In a small scissor lift, two arms carry the upper frame at one joint. Design the pin of that joint.

- Centre plane of the lift as datum, the same on both sides: the frame's legs lie from 23.0 to 27.8 mm, with 15 mm reamed holes; the arms from 29.1 to 38.6 mm.
- Each arm has a flanged dry bush, 15 mm bore and 9 mm long, with its flange toward the leg.
- Take the whole load of one lift on this joint: 4.7 kN, half on each arm. The arms turn about 40° at each lift, 30 times an hour.
- The pin must hold the arms against the legs, yet leave them free to turn.
- The joint passes through an opening whose edges are 57 mm from the centre plane.
- -25 to +40 °C. 1,200 a year.

The arms turn under load at every lift, so the bushes decide the surface: 42CrMo4, hardened and ground to 14.97 mm. Each bush bears 2,350 / (15 x 9) = 17 MPa.

Leg and arm are close together, so bending is small. From the middle of a leg to the middle of an arm is 8.5 mm; 2.35 kN there gives 20 N m, or 60 MPa in the pin.

One end has a head, 21 mm across and 2 thick. The other has a groove for a standard 15 mm circlip, which can be taken off for repair. The groove starts 0.2 mm beyond the arms' outer faces, so they are held but not pinched. It lies outside the bushes, where the pin carries no bending. With a 1.5 mm tail behind the groove, the pin reaches 41.4 mm from the centre plane, inside the 57 allowed.

It is turned between collet and centre, which keeps it straight, then hardened and ground.

The model, in OpenSCAD:

```openscad
// Short pin.

$fn = 96;

HEAVY = 9.53;
SIDE_PLAY = 0.3;     // between cut, folded or welded faces
PIN_END_PLAY = 0.2;  // under a circlip, whose groove gives 0.1 more
PIN_D = 15;
BUSH_FLANGE = 1;
HEAD_HALF = 27.8;
INNER_ARM_X = HEAD_HALF + BUSH_FLANGE + SIDE_PLAY;
PIN_GRIP = 2 * (INNER_ARM_X + HEAVY);
PIN_HEAD = [21, 2];
PIN_TAIL = 1.5;
PIN_PLAY = 0.03;
CIRCLIP = [14.3, 1, 1.1, 3.6];  // DIN 471: groove, thick, groove width, lug

// A headed pin with a DIN 471 groove; the head's underside is at z = 0. Without a set screw it floats, and the bushes turn on it.
module pin(d, grip, head) {
    r = (d - PIN_PLAY) / 2;
    groove = CIRCLIP[0];
    width = CIRCLIP[2];
    start = grip + PIN_END_PLAY;
    end = start + width + PIN_TAIL;

    rotate_extrude()
        polygon([
            [0, -head[1]],
            [head[0] / 2 - 0.4, -head[1]],
            [head[0] / 2, 0.4 - head[1]],
            [head[0] / 2, 0],
            [r, 0],
            [r, start],
            [groove / 2, start],
            [groove / 2, start + width],
            [r, start + width],
            [r, end - 0.8],
            [r - 0.8, end],
            [0, end]
        ]);
}

pin(PIN_D, PIN_GRIP, PIN_HEAD);
```
